Inside a rescue buoy, a 4 kg battery stands on a platform that is lowered in through a small opening.

Datum: the middle of the battery, seen from above (x across, y along).
- Opening: a cross made of 128 × 123 mm and 72 × 152 mm (x × y), corner radii 6.5 mm. The part goes through it flat.
- Battery: 122 × 119 mm. It rests on two foam strips, 104 × 14 mm, along x at y = ±45 mm.
- Under the battery, two ribs project 6 mm, with outer faces at x = ±35.5 mm; each is 48 mm long in y. They are to locate it sideways.
- Posts: hexagons, 12.7 mm across flats, above and below at x = ±27, y = ±68.5 mm. The upper ones have M5 studs, 13 mm long, which need at least 8 mm in the lower ones.
- Load: 1,600 N down, if the buoy hits the water with the platform underneath.
- Dry, perhaps damp, air.
- 600 a year.

A flat plate does this job, so it is laser-cut from 4.76 mm aluminium 6061-T6 with no bends and no tooling. That thickness leaves 8.2 mm of each stud for the lower post.

The outline repeats the opening's cross, smaller by 4 mm across both arms and by 2 mm over the long one. The plate drops straight through, and its ends still reach the posts. The post holes are 5.8 mm.

A 72 mm square window takes the battery's ribs with 0.5 mm to spare on each side, and saves weight.

Each foam strip passes on 800 N, 23.5 mm inboard of the posts, so the plate bends with 18.8 N·m. Beside the window two strips of 26 mm remain, with a section modulus of 196 mm³. That gives 96 MPa; the alloy yields at about 240 MPa.

The part in CadQuery (millimetres):

```python
"""Battery cradle."""

import cadquery as cq

BAY_Z, BAY_W, BAY_L, BAY_R = 682, 128, 152, 6.5
MOUTH = [(BAY_W, 123), (72, BAY_L)]  # a cross: the battery passes its middle, the posts its ends
POSTS = [(x, BAY_Z + z) for x in (27, -27) for z in (-68.5, 68.5)]
CLEAR_M5 = 5.5
CRADLE_T = 4.76
CRADLE_WINDOW = (72, 72)
BASE_GAP = [(4, 4), (4, 2)]
POST_HOLES = [(x, z - BAY_Z) for x, z in POSTS]


def rounded_plate(wide, long):
    return (
        cq.Workplane("XY")
        .box(wide, long, CRADLE_T, centered=(True, True, False))
        .edges("|Z")
        .fillet(BAY_R)
    )


def cross():
    """The outline that passes the bay's mouth, with the holes for the posts."""
    bars = [
        rounded_plate(wide - across, long - along)
        for (wide, long), (across, along) in zip(MOUTH, BASE_GAP)
    ]
    holes = cq.Workplane("XY").pushPoints(POST_HOLES).circle(CLEAR_M5 / 2 + 0.15).extrude(CRADLE_T)
    return bars[0].union(bars[1]).cut(holes)


cradle = cross().cut(rounded_plate(*CRADLE_WINDOW))

result = cradle
```
